- Lower ring of a reversible pump impeller, 44 mm across, 2,600 rpm. Four loose blades swing between it and the disc above.
- Datum: shaft axis, and the ring's upper face.
- The disc's four acetal pins stand at 17.5 mm radius. Each ends in a shoulder 2.2 mm across on this face, and a 1.7 mm stud goes on down.
- Blades: 15 mm high, reaching 11 mm from the pin's axis, tapering from 4.6 mm at the pin to 1.2 mm. These widths are at the top; 0.5° of draft on each side narrows the blades toward this ring. They must come to rest 90° to either side of pointing outward.
- Torque: 0.09 N m at most, shared by four blades.
- The fixed inlet below has a 30 mm eye and a recess 33 mm across, from 3 to 5.5 mm below the datum. Little water should leak back there.
- Underwater, with sand. 60,000 a year.

The blades need stops that don't choke the flow, so I put eight low studs on this ring, two for each blade. They are 2.4 mm across and only 2 mm high under 15 mm blades. Each touches its blade 8 mm from the pin, where the force is 0.09 / 4 / 0.008 = 2.8 N. At the stud's foot that bends it with about 4 N/mm².

The ring is 2 mm thick, moulded in acetal, which lets the blades slide and stands sand. It lies on the pins' shoulders, so they set its distance from the disc. The studs pass through 1.8 mm holes and are staked into counterbores, 2.8 mm wide and 1 mm deep. The heads end flush with the underside, clear of the inlet.

Round the 30 mm eye a neck of 32 mm reaches 2.5 mm below the ring into the inlet's recess. The 0.5 mm gap all round leaves the water 51 mm². Without the neck, the 1 mm slit between ring and inlet would leave 104 mm² round the recess, so the neck about halves the leakage.

The part in CadQuery (millimetres):

```python
"""Impeller shroud. The origin is on the shaft's axis, on the ring's underside; the brief's datum, the upper face, is at z = 2.

SHROUD_Z and DISC_Z are heights in the whole machine, and serve only to work out the blades' height.
"""

from math import asin, cos, degrees, radians, sin, tan
import cadquery as cq

RIB_DRAFT = 0.5
EYE_R = 15
IMPELLER_R = 22
SHROUD_Z = 118
SHROUD_T = 2
DISC_Z = 135.5
NECK_R = 16
NECK_H = 2.5
BLADES = 4
BLADE_AT = 17.5
BLADE_L = 11
BLADE_TIP = 1.2
BLADE_SWING = 90
BLADE_EYE = 4.6
STAKE_HOLE = 1.8
STAKE_D = 2.8
STAKE_H = 1
BLADE_STOP_AT, BLADE_STOP_D, BLADE_STOP_H = 8, 2.4, 2  # the blades' stops are low, and stand on the shroud, out of the stream


def polar(radius, angle):
    return radius * cos(radians(angle)), radius * sin(radians(angle))


def turned(*points):
    """The (radius, z) outline, revolved about z."""
    return cq.Workplane("XZ").polyline(points).close().revolve(360, (0, 0, 0), (0, 1, 0))


def peg(d, z0, z1, angle=RIB_DRAFT):
    """A boss or core pin that is d across at z0 and narrows toward z1."""
    return turned((0, z0), (d / 2, z0), (d / 2 - abs(z1 - z0) * tan(radians(angle)), z1), (0, z1))


BLADE_H = DISC_Z - SHROUD_Z - SHROUD_T - 0.5
BLADE_TAPER = degrees(asin((BLADE_EYE - BLADE_TIP) / (2 * BLADE_L - BLADE_TIP)))  # of each flank


def blade_stops():
    """The places of the two studs that the flanks of the blade on +x fall against."""
    flank, foot = BLADE_SWING - BLADE_TAPER, BLADE_EYE / 2 - (BLADE_H - BLADE_STOP_H) * tan(radians(RIB_DRAFT))
    along, beside = polar(BLADE_STOP_AT, flank), polar(foot + BLADE_STOP_D / 2, flank + 90)
    return [(BLADE_AT + along[0] + beside[0], side * (along[1] + beside[1]), 0) for side in (1, -1)]


def make_impeller_shroud():
    shroud = (
        cq.Workplane("XY")
        .circle(IMPELLER_R)
        .polarArray(BLADE_AT, 0, 360, BLADES)
        .circle(STAKE_HOLE / 2)
        .extrude(SHROUD_T)
    )
    shroud = shroud.union(peg(2 * NECK_R, 0, -NECK_H))
    shroud = shroud.cut(peg(2 * EYE_R, SHROUD_T, -NECK_H))

    stake = peg(STAKE_D, 0, STAKE_H).translate((BLADE_AT, 0, 0))
    stud = peg(BLADE_STOP_D, SHROUD_T, SHROUD_T + BLADE_STOP_H)
    for k in range(BLADES):
        angle = k * 360 / BLADES
        shroud = shroud.cut(stake.rotate((0, 0, 0), (0, 0, 1), angle))
        for place in blade_stops():
            shroud = shroud.union(stud.translate(place).rotate((0, 0, 0), (0, 0, 1), angle))
    return shroud


result = make_impeller_shroud()
```
